I need the piece that hangs two radar antennas on a vertical mast. Two a year, used in rain.

Datum: the round antenna's axis; x toward the mast, z up from the piece's underside.
- Mast: flat face at x = 72, 47.6 wide, M4 screws through it at y = ±13.5, z = 12 and 72.
- Round antenna: 121 in diameter, lowered in from above. Its 136 flange lands at z = 83, with 2.9 tapping screws at x = ±32, y = ±56. A socket 12 across sticks out of its side at z = 32, pointing away from the mast and 35° toward −y. The antenna must lift out with it.
- Second antenna's tray: joins at x = −84, 152 wide, 60 high, M4 screws at y = ±56, z = 14 and 48.

Worst load: 12 N m, drooping away from the mast. Above z = 78, stay within 70 of the axis in y. Keep metal to a minimum.

Metal near the antennas is unwelcome and the shape joins a ring, a tray and a flat seat, so I print it in PETG, with brass M4 inserts only where screws carry load.

A collar 83 mm high, bored 121.6 mm with a 7 mm wall, holds the round antenna, whose flange rests on its rim. A slot 15 mm wide, open at the top, lets the socket lift out with it.

At the mast, a block is recessed between two cheeks 3 mm thick. They centre the head and stop it twisting on its screws. The 12 N m over the 60 mm between screw rows is 200 N, or 100 N for each upper insert.

Toward the second antenna the piece is an open tray 60 mm high, ending in an 8 mm wall deep enough for the inserts. Two 5 mm drains empty it.

The part in CadQuery (millimetres):

```python
"""Antenna carrier.

The part is built on the brief's datum. The heights among the constants count from the ground, where the underside lies at TRAY_Z0; SCREW_X and ANTENNA_X are places on the whole machine.
"""

import cadquery as cq

PILOT = 2.4  # for 2.9 tapping screws in plastic
WALL = 3
SCREW_X = -373
MAST_W = 47.625
MAST_BACK = -27
CARRIER_CHEEK = (6, 3.2)  # reach of the cheeks that centre the head on the mast, and their thickness with 0.2 of play
CARRIER_SCREWS = [(s * 13.5, z) for z in (174, 234) for s in (-1, 1)]  # y, z
ANTENNA_X = -472
ANTENNA_D = 121
ANTENNA_TOP = 265
BAND_D = 136
BAND_H = 20
BAND_SCREWS = [(u * 32, v * 56) for u in (-1, 1) for v in (-1, 1)]
PROBE_Z = 194
SOCKET_D = 9
PROBE_TURN = 125  # from +y to the round antenna's socket, which lies in the tray
TRAY_Z0, TRAY_Z1, NECK_X, NECK_Y = 162, 222, -84, 76
NECK_SCREWS = [(s * 56, z) for z in (176, 210) for s in (-1, 1)]
NECK_WALL = 8
CARRIER_DRAINS = [(-64, s * 52) for s in (-1, 1)]


def mirrored(half):
    return [*half, *((x, -y) for x, y in reversed(half))]


tray, collar, back = TRAY_Z1 - TRAY_Z0, ANTENNA_TOP - BAND_H - TRAY_Z0, SCREW_X + MAST_BACK - ANTENNA_X
plan, (reach, thick), gap = mirrored([(0, BAND_D / 2 - 1), (NECK_X, NECK_Y)]), CARRIER_CHEEK, SOCKET_D + 6

pocket = (
    cq.Workplane("XY", origin=(0, 0, WALL))
    .polyline(mirrored([(-4, BAND_D / 2 - 1 - WALL), (NECK_X + NECK_WALL, NECK_Y - WALL - 1)]))
    .close()
    .extrude(tray - WALL)
    .edges("|Z")
    .fillet(3)
)
band = cq.Workplane("XY").circle(BAND_D / 2).extrude(collar)
mount = cq.Workplane("XY", origin=(back - 14, 0, 0)).box(
    14 + reach, MAST_W + 2 * thick, collar, centered=(False, True, False)
)
mast = cq.Workplane("XY", origin=(back, 0, 0)).box(
    reach, MAST_W + 2 * 0.2, collar, centered=(False, True, False)
)
antenna = cq.Workplane("XY").circle((ANTENNA_D + 0.6) / 2).extrude(collar)
band_holes = cq.Workplane("XY", origin=(0, 0, collar - 14)).pushPoints(BAND_SCREWS).circle(PILOT / 2).extrude(14)
carrier_holes = (
    cq.Workplane("YZ", origin=(back - 9, 0, -TRAY_Z0)).pushPoints(CARRIER_SCREWS).circle(5 / 2).extrude(9)
)
neck_holes = (
    cq.Workplane("YZ", origin=(NECK_X, 0, -TRAY_Z0)).pushPoints(NECK_SCREWS).circle(5 / 2).extrude(NECK_WALL)
)
drains = cq.Workplane("XY").pushPoints(CARRIER_DRAINS).circle(5 / 2).extrude(WALL)
probe_slot = (
    cq.Workplane("XZ")
    .center(0, PROBE_Z - TRAY_Z0 + collar / 2)
    .slot2D(collar + gap, gap, 90)
    .extrude(-(BAND_D / 2 + 1))
    .rotate((0, 0, 0), (0, 0, 1), PROBE_TURN)
)  # open at the top: the waveguide lifts out with its socket

result = (
    cq.Workplane("XY")
    .polyline(plan)
    .close()
    .extrude(tray)
    .cut(pocket)
    .union(band)
    .union(mount)
    .cut(mast)
    .cut(antenna)
    .cut(band_holes)
    .cut(carrier_holes)
    .cut(neck_holes)
    .cut(drains)
    .cut(probe_slot)
)
```
